A spraying drone carries its two batteries on a removable lid over the electronics. We need that lid, 300 a year.

Datum: centre of the deck's opening, on the deck's top face.
- The opening is 210 mm across. Screws sunk flush lie round it at radius 117.
- The deck has M3 threads at radius 117, at 0, 40, 140, 180, 220 and 320°.
- Each battery is 70 wide (x), 208 long (y) and 86 high, with edges rounded by 5, weighs 2.25 kg, and is centred at x = ±37, y = 4.
- Two straps hold each battery, 20 wide and 1.2 thick, centred at y = ±50. They pass round the battery and under the lid.
- In a hard landing each battery presses with about 180 N.
- Other fittings on the deck leave a 300 mm circle free. Below, 6 mm is free inside the opening.
- Under that space a drip shield, 156 mm across and centred on the opening, roofs the circuit board and the flight controller. Plugs at battery voltage stick out past its edge, four of them to radius 85 at 30, 150, 210 and 330°.
- Battery terminals are close by, so the lid must not conduct. It meets drizzle and pesticide mist.

The lid has to bridge the opening, hold four straps and insulate. A flat disc does all three, so I rout it from 2 mm phenolic laminate.

At 250 mm it overlaps the opening by 20 mm all round and covers the sunk screws. The batteries' flat undersides reach radius 116 or more at their outer corners, past the opening's edge, so these stiff blocks pass much of their 180 N straight to the deck.

The straps decide the slots. The outer four are 3 mm wide and start at the battery's side, x = 72. The batteries stand 4 mm apart, so one 4 mm slot at each strap line takes both inner runs, 2.4 mm together. All slots are at least 25 mm long for the 20 mm strap, and lie inside the 210 mm opening, so the straps run below without being pinched on the deck.

The slots also let drizzle and pesticide through. The middle two drip on the shield, but the outer four lie at radius 82 to 97. A 156 mm shield ends at 78, so they would drip on the backs of live plugs. I therefore ask the shield's designer to make it 200 mm across. Its edge then lies 3 mm outside the slots and 15 mm outside the four plugs nearest them, and it still passes through the opening. The lid is to be fitted only over that larger shield.

Six 3.4 mm holes match the deck's threads, with 6.3 mm of laminate to the edge. Their screw heads lie outside the batteries' sides.

The part in CadQuery (millimetres):

```python
"""Hatch."""

from math import cos, radians, sin
import cadquery as cq

CLEAR = {2.5: 2.9, 3: 3.4, 4: 4.5, 5: 5.5}
PLATE_T = 2
HATCH_D = 250
HATCH_SCREW_R = 117
HATCH_SCREW_ANGLES = (0, 40, 140, 180, 220, 320)
PACK = (70, 208, 86)
PACK_X = 37
STRAP_W = 20
STRAP_Y = 50
STRAP_SLOT = 3


def polar(r, angle):
    return r * cos(radians(angle)), r * sin(radians(angle))


HATCH_SCREWS = [polar(HATCH_SCREW_R, a) for a in HATCH_SCREW_ANGLES]
MID_SLOT = 2 * PACK_X - PACK[0]

result = (
    cq.Workplane("XY")
    .circle(HATCH_D / 2)
    .rarray(2 * PACK_X + PACK[0] + STRAP_SLOT, 2 * STRAP_Y, 2, 2)
    .slot2D(STRAP_W + 2 + STRAP_SLOT, STRAP_SLOT, 90)
    .pushPoints([(0, STRAP_Y), (0, -STRAP_Y)])
    .slot2D(STRAP_W + 2 + MID_SLOT, MID_SLOT, 90)
    .pushPoints(HATCH_SCREWS)
    .circle(CLEAR[3] / 2)
    .extrude(PLATE_T)
)
```
